Design the rear pair of legs for the skid gear of a 165 kg unmanned helicopter. Heights count from the ground, widths from the centre plane. The 25 mm skid tubes lie 302 mm out and 12.5 up. Two clamps of 28 mm bore under the fuselage grip between 70 and 96 mm out, 562 up, and 130 mm further forward than the feet. Tail struts run aft from M6 screws at 450 mm, rising 13 degrees and leaning 7 inward; rails joined at 486 mm lead their 1.1 kN forward. M5 screws at 240 mm, square to the legs, hold a cross brace. A box 300 mm wide and 400 high must stand between the legs. A hard landing puts 1 kN up into each foot, while the skids keep front and rear feet from spreading; 60 a year.

One bent tube makes both legs and the bar between them, with no joint where the bending is greatest. At the clamps' outer edge the moment is 1,000 N x 206 mm. A tube of 28 x 2 has a section modulus of 992 mm³, so the stress is 208 MPa, or 237 with the feet's twist. That needs 6061 in the T6 state, which yields at about 275 MPa. The tube is therefore bent soft and heat-treated after it has been welded to the skids.

The bends have a radius of 56 mm, twice the diameter. They begin 98 mm from the centre, so the clamps grip straight tube. From there the legs splay by 16 degrees to the skids and clear the box. Each foot is coped to 25 mm to sit round its skid for welding. The cross holes, 6.6 mm for the struts and 5.5 for the brace, run fore and aft, so they pierce the walls near the neutral axis of the landing load.

CAD program (build123d, mm):

```python
"""Rear hoop, drawn upright in its own yz plane. z = 0 is the height of the skids' axes, 12.5 above the ground; in place the hoop leans 13.3 degrees forward, toward +x."""

import math
from build123d import *

STRUT_X, STRUT_Z = -1530, 740


def rod(a, b, d):
    a, b = Vector(a), Vector(b)
    return Solid.make_cylinder(d / 2, (b - a).length, Plane(a, z_dir=b - a))


CLEAR = {3: 3.4, 4: 4.5, 5: 5.5, 6: 6.6, 8: 9, 12: 13}
X = Vector(1, 0, 0)
Z = Vector(0, 0, 1)
BOTH = (-1, 1)


def at(point, up=Z, across=None):
    """A place whose z axis points along up."""
    return Location(Plane(Vector(point), x_dir=across, z_dir=up))


def drilled(points, way, d, depth):
    add([rod(Vector(p), Vector(p) + Vector(way) * depth, d) for p in points], mode=Mode.SUBTRACT)


def centre_line(corners, r):
    """Straights through the corners, joined by bends of radius r."""
    corners, edges = [Vector(c) for c in corners], []
    last = corners[0]
    for before, c, after in zip(corners, corners[1:], corners[2:]):
        a, b = (before - c).normalized(), (after - c).normalized()
        half = math.acos(a.dot(b)) / 2
        edges += [Edge.make_line(last, c + a * (r / math.tan(half))), Edge.make_three_point_arc(c + a * (r / math.tan(half)), c + (a + b).normalized() * (r / math.sin(half) - r), last := c + b * (r / math.tan(half)))]
    return Wire(edges + [Edge.make_line(last, corners[-1])])


def bent_tube(d, wall, r, corners):
    with BuildPart() as part:
        with BuildSketch(Plane(Vector(corners[0]), z_dir=Vector(corners[1]) - Vector(corners[0]))):
            Circle(d / 2)
            Circle(d / 2 - wall, mode=Mode.SUBTRACT)
        sweep(path=centre_line(corners, r))
    return part.part


EYE = 14
SKID_D, LEG_D, LEG_WALL, TRACK_Y, RAKE = 25, 28, 2, 302, 13.3
HOOP_TOP, HOOP_HALF, HOOP_BEND = 562, 140, 56
FEET_X = (-381, 440)
HOOP_HEIGHT = (HOOP_TOP - SKID_D / 2) / math.cos(math.radians(RAKE))
HOOPS = [Pos(x, 0, SKID_D / 2) * Rot(0, 0, turn) * Rot(0, RAKE, 0) for x, turn in zip(FEET_X, (0, 180))]
BRACE_Z = 240
STRUT_FOOT_Z = 450
HOOK_SCREWS = (30, 76)


def leg(height, side=-1):
    """The point of a leg's axis at a height above the ground, in its hoop's frame."""
    up = (height - SKID_D / 2) / math.cos(math.radians(RAKE))
    return Vector(0, side * (TRACK_Y + (HOOP_HALF - TRACK_Y) * up / HOOP_HEIGHT), up)


def leg_frame(side):
    """At the foot of a leg: y up the leg, z outward."""
    up = (leg(HOOP_TOP, side) - leg(SKID_D / 2, side)).normalized()
    return at(leg(SKID_D / 2, side), X.cross(up) * -side, X * -side)


HOOP = [leg(19), leg(HOOP_TOP), leg(HOOP_TOP, 1), leg(19, 1)]
LEVEL = Vector(math.cos(math.radians(RAKE)), 0, math.sin(math.radians(RAKE)))  # the skids' direction in a hoop's frame
STRUT_FEET = [(HOOPS[0] * Pos(leg(STRUT_FOOT_Z, s))).position for s in BOTH]
STRUT_HEADS = [Vector(STRUT_X, s * (6 + EYE / 2), STRUT_Z) for s in BOTH]
STRUT_WAYS = [(b - a).normalized() for a, b in zip(STRUT_FEET, STRUT_HEADS)]


def hoop_holes(front):
    """Cross holes as (centre, direction, diameter)."""
    if front:
        return [((leg_frame(s) * Pos(0, h, 0)).position, leg_frame(s).z_axis.direction, CLEAR[4]) for s in BOTH for h in HOOK_SCREWS]
    struts = [(leg(STRUT_FOOT_Z, s), (HOOPS[0].inverse() * at((0, 0, 0), way)).z_axis.direction, CLEAR[6]) for s, way in zip(BOTH, STRUT_WAYS)]
    return struts + [(leg(BRACE_Z, s), X, CLEAR[5]) for s in BOTH]


front = False

with BuildPart() as part:
    add(bent_tube(LEG_D, LEG_WALL, HOOP_BEND, HOOP))
    drilled([leg(SKID_D / 2, s) - LEVEL * 30 for s in BOTH], LEVEL, SKID_D, 60)
    for centre, way, d in hoop_holes(front):
        drilled([centre - way * 20], way, d, 40)

result = part.part
```
